A robot arm turns on a bearing housing that hangs in this deck on top of a tube frame. Datum is the turning axis, x forwards. The frame's 20 mm wide tubes run along y = ±77 mm, across at x = 100 and across at x = −68. They have M4 threads at (−44, ±77), (75, ±77) and (100, ±54). The housing has a 46 mm spigot, which passes up through the deck into a gear wheel, and a 66 mm flange below; four M4 screws on a 56 mm circle, at 45° to x, draw flange and wheel together. The arm brings 10 N m of tilting moment in any direction, and about 50 N of weight. One a year.

The deck ties a precise bearing housing to a welded frame that isn't precise. I choose a flat 4 mm plate of aluminium 6061-T6, 188 x 174 mm, which reaches the outer edges of the tubes on all four sides.

The outline is laser cut. The 46 mm seat is then bored, because it centres the housing, and a laser's edge is too rough for a close fit; a small chamfer on both faces leads the spigot in. The six frame screws pass through 6 mm holes. The usual 4.5 mm clearance hole lets an M4 screw shift only 0.25 mm each way, while a welded frame of this size is easily 0.5 to 1 mm out, so some screws could miss their threads; 6 mm gives 1 mm each way. A 7 mm screw head doesn't cover such a hole when it sits 1 mm off centre, so each frame screw gets a large washer, 4.3 x 12 x 1 mm.

At the section through the bore, (174 − 46) x 4² / 6 = 341 mm³ carries half the moment on each side: 5,000 / 341 = 15 MPa. The 66 mm flange stiffens that zone further, so the plate needs no ribs.

CAD program (build123d, mm):

```python
"""Deck. Its origin is on the turntable's axis."""

from math import cos, radians, sin
from build123d import *

CLEAR = {3: 3.4, 4: 4.5, 5: 5.5, 6: 6.6}
EDGE = 0.3  # chamfer on the seat's two edges
TUBE = 20
BASE_WIDTH = 420
RING_R = (BASE_WIDTH - TUBE) / 2  # from the robot's middle to that of the front cross tube
PORTAL_X, FRONT_Y = 32, 77
PORTAL_BACK = PORTAL_X - TUBE / 2
DECK_T = 4
DECK_SIDE_BOLTS, DECK_FRONT_BOLT = (56, 175), 54
DECK_HOLE = 6  # lets the frame's M4 screws shift 1 mm each way, under 12 mm washers
DECK_BOLTS = [(x, s * FRONT_Y) for x in DECK_SIDE_BOLTS for s in (-1, 1)] + [(RING_R, s * DECK_FRONT_BOLT) for s in (-1, 1)]
J1_X = 100
HOUSING_D = 46
HOUSING_PCD = 56
DOWN = (Align.CENTER, Align.CENTER, Align.MAX)


def polar(r, angle):
    return r * cos(radians(angle)), r * sin(radians(angle))


def circle_of(d, count, start=0, at=(0, 0)):
    """The places of a bolt circle."""
    return [(at[0] + x, at[1] + y) for x, y in (polar(d / 2, start + k * 360 / count) for k in range(count))]


def holes(d, places):
    """Through holes along z."""
    with Locations(*places):
        Hole(d / 2)


def seats(d, places, top):
    """Through bores with a lead-in at z = 0 and at top."""
    holes(d, places)
    with Locations(*[place for p in places for place in (Pos(*p, top), Pos(*p) * Rot(180, 0, 0))]):
        Cone(d / 2, d / 2 + EDGE, EDGE, align=DOWN, mode=Mode.SUBTRACT)


with BuildPart() as part:
    with BuildSketch(), Locations((PORTAL_BACK - J1_X, 0)):
        RectangleRounded(RING_R + TUBE / 2 - PORTAL_BACK, 2 * FRONT_Y + TUBE, 2, align=(Align.MIN, Align.CENTER))
    extrude(amount=DECK_T)
    seats(HOUSING_D, [(0, 0)], DECK_T)
    holes(CLEAR[4], circle_of(HOUSING_PCD, 4, 45))
    holes(DECK_HOLE, [(x - J1_X, y) for x, y in DECK_BOLTS])

result = part.part
```
